A small stirrer is driven at 1:1 by a round polyurethane belt of 4 mm, and one pulley design should serve both shafts.

The shafts are 6 mm, each with a flat 0.5 mm deep. The belt's two runs are 28 mm apart, centre to centre. The driven shaft's pulley sits in a flooded round chamber, 36 mm across and 16 mm long, with the belt's plane 5 mm from one end. The shaft can float 1 mm either way along its axis, and the pulley mustn't touch the ends. The driving shaft is held lengthwise by its gearhead. There the motor's bracket stands 10 mm from the belt's plane, and the other side is open. Both flats cover the stretch from 2 to 9.5 mm off the belt's plane, toward the chamber's farther end and toward the bracket.

It turns at up to 300 rpm for two days, in seawater at 2 °C, with 0.25 N m rated and 0.5 at most. It has to come off again for service. That makes 16 pulleys a year.

The belt's runs set its centre at 14 mm radius, so the peak of 0.5 N m pulls with only 36 N. Acetal is strong enough for that, doesn't corrode and is easily turned from bar.

The pulley is 30 mm across and 13 long, which leaves 3 mm round it in the chamber and 1.5 at each end, more than the shaft's float. On the driving shaft its screw end faces the motor, and clears the bracket by 0.5 mm. The groove is 4 mm wide with a round bottom, and holds the belt more than half its depth. It lies 3.5 mm from one end, to meet the belt's plane.

That leaves the other end for the fixing. An M4 hole is tapped from rim to bore, 9.5 mm along, with 2 mm of material between it and the groove. A set screw in it bears on the shaft's flat and stays below the rim. The long thread suits acetal, which takes only light tightening. The bore is reamed to 6 mm with a lead-in, so the pulley runs true.

The part in CadQuery (millimetres):

```python
"""Motor pulley."""

import cadquery as cq

BELT_R = 14
BELT_D = 4
PULLEY_D = 30
PULLEY_W = 13
SHAFT_D = 6
LEAD = 0.5  # the lead-in of the bore, at the screw's end


def grooved_rim(low, high, z):
    """Half the section of a pulley from low to high, with a groove at z for the round belt."""
    return (
        cq.Workplane("XZ")
        .moveTo(0, low)
        .lineTo(PULLEY_D / 2, low)
        .lineTo(PULLEY_D / 2, z - BELT_D / 2)
        .lineTo(BELT_R, z - BELT_D / 2)
        .threePointArc((BELT_R - BELT_D / 2, z), (BELT_R, z + BELT_D / 2))
        .lineTo(PULLEY_D / 2, z + BELT_D / 2)
        .lineTo(PULLEY_D / 2, high)
        .lineTo(0, high)
        .close()
    )


PULLEY_SCREW_Z = PULLEY_W - 3.5
PULLEY_GROOVE_Z = 3.5

screw_hole = (
    cq.Workplane("YZ", origin=(0, 0, PULLEY_SCREW_Z))
    .circle(4 / 2)
    .extrude(PULLEY_D)
)

pulley = (
    grooved_rim(0, PULLEY_W, PULLEY_GROOVE_Z)
    .revolve(360, (0, 0, 0), (0, 1, 0))
    .faces(">Z")
    .workplane(origin=(0, 0, PULLEY_W))
    .cskHole(SHAFT_D, SHAFT_D + 2 * LEAD, 90)
    .cut(screw_hole)
)

result = pulley
```
